The gripper rolls on a 20 mm hollow shaft, and this gear drives it. Datum along the shaft is the face of a 20 × 42 mm bearing, whose inner ring is about 26 mm across.

The motor's pinion has 40 teeth of module 1, on an axis 46 mm away, with its teeth from 2 to 12 mm. A 4 mm key in the shaft runs from 3 to 17 and stands 11.8 mm from the axis. A shim and circlip close the stack at 20 mm. The housing round the gear is bored to 56 mm.

Torque on the shaft is 10 N m, with 15 N m at peak, in both directions and at 10 rpm. Play here shows up at the fingertips. It runs in grease. We build 30 a year.

At module 1 a 46 mm centre distance and 40 teeth leave 52 for this gear. Its tip circle is 54 mm, 1 mm clear of the housing.

The teeth are 10 mm wide, like the pinion's. At peak they carry 15 / 0.026 = 577 N, about 140 MPa at the root, which is low for 42CrMo4 tempered to 30 HRC. The teeth are hobbed into the tempered blank.

A 26 mm step keeps the gear off the bearing's outer ring and touches only the inner one. On the other side the hub is 32 mm across, which gives a 6 mm wall for an M4 set screw. The screw sits opposite the keyway and takes up play on the shaft when the torque reverses.

The total length is 20 mm, so bearing, gear and shim stack without spacers.

The model, in CadQuery:

```python
"""Roll gear. The shaft's axis is z; the bearing's face lies at z = -38, and the gear runs from there toward +z."""

from math import acos, cos, degrees, pi, radians, sin, tan
import cadquery as cq

ROLL_TEETH = (52, 40)


def polar(r, angle):
    return r * cos(radians(angle)), r * sin(radians(angle))


def spur_teeth(module, teeth, backlash, a, b):
    """An involute gear of 20 degrees, with a tooth on +x."""
    pitch_r = module * teeth / 2
    base_r, root_r, tip_r = pitch_r * cos(radians(20)), pitch_r - 1.25 * module, pitch_r + module
    thickness = pi * module / 2 - backlash

    def half_tooth(r):
        roll = acos(min(base_r / r, 1))
        return degrees(thickness / (2 * pitch_r) + tan(radians(20)) - radians(20) - tan(roll) + roll)

    flank = [(r, half_tooth(r)) for r in (root_r, (root_r + tip_r + 0.25 * module) / 2, tip_r)]
    outline = cq.Workplane("XY", origin=(0, 0, a))
    for k in range(teeth):
        middle = 360 * k / teeth
        rise, fall = ([polar(r, middle + way * half) for r, half in flank] for way in (-1, 1))
        outline = outline.lineTo(*rise[0]) if k else outline.moveTo(*rise[0])
        outline = (
            outline.threePointArc(rise[1], rise[2])
            .lineTo(*fall[2])
            .threePointArc(fall[1], fall[0])
        )
    return outline.close().extrude(b - a)


# stepped hub
collar = cq.Workplane("XY", origin=(0, 0, -38)).circle(26 / 2).extrude(8).faces("<Z").edges().chamfer(0.3)
hub = cq.Workplane("XY", origin=(0, 0, -30)).circle(32 / 2).extrude(12).faces(">Z").edges().chamfer(0.3)

gear = spur_teeth(1, ROLL_TEETH[0], 0.08, -36, -26).union(collar).union(hub)

# a bore that fits, with a lead-in of 0.5
gear = gear.faces(">Z").workplane().hole(20)
gear = gear.faces("<Z").edges(cq.selectors.RadiusNthSelector(0)).chamfer(0.5)

# keyway
gear = gear.cut(cq.Workplane("XY", origin=(0, 0, -38)).box(12, 4, 20, centered=(False, True, False)))

# set screw hole, through the -x wall of the hub
gear = gear.cut(cq.Workplane("YZ", origin=(0, 0, -22)).circle(4 / 2).extrude(-20))

result = gear
```
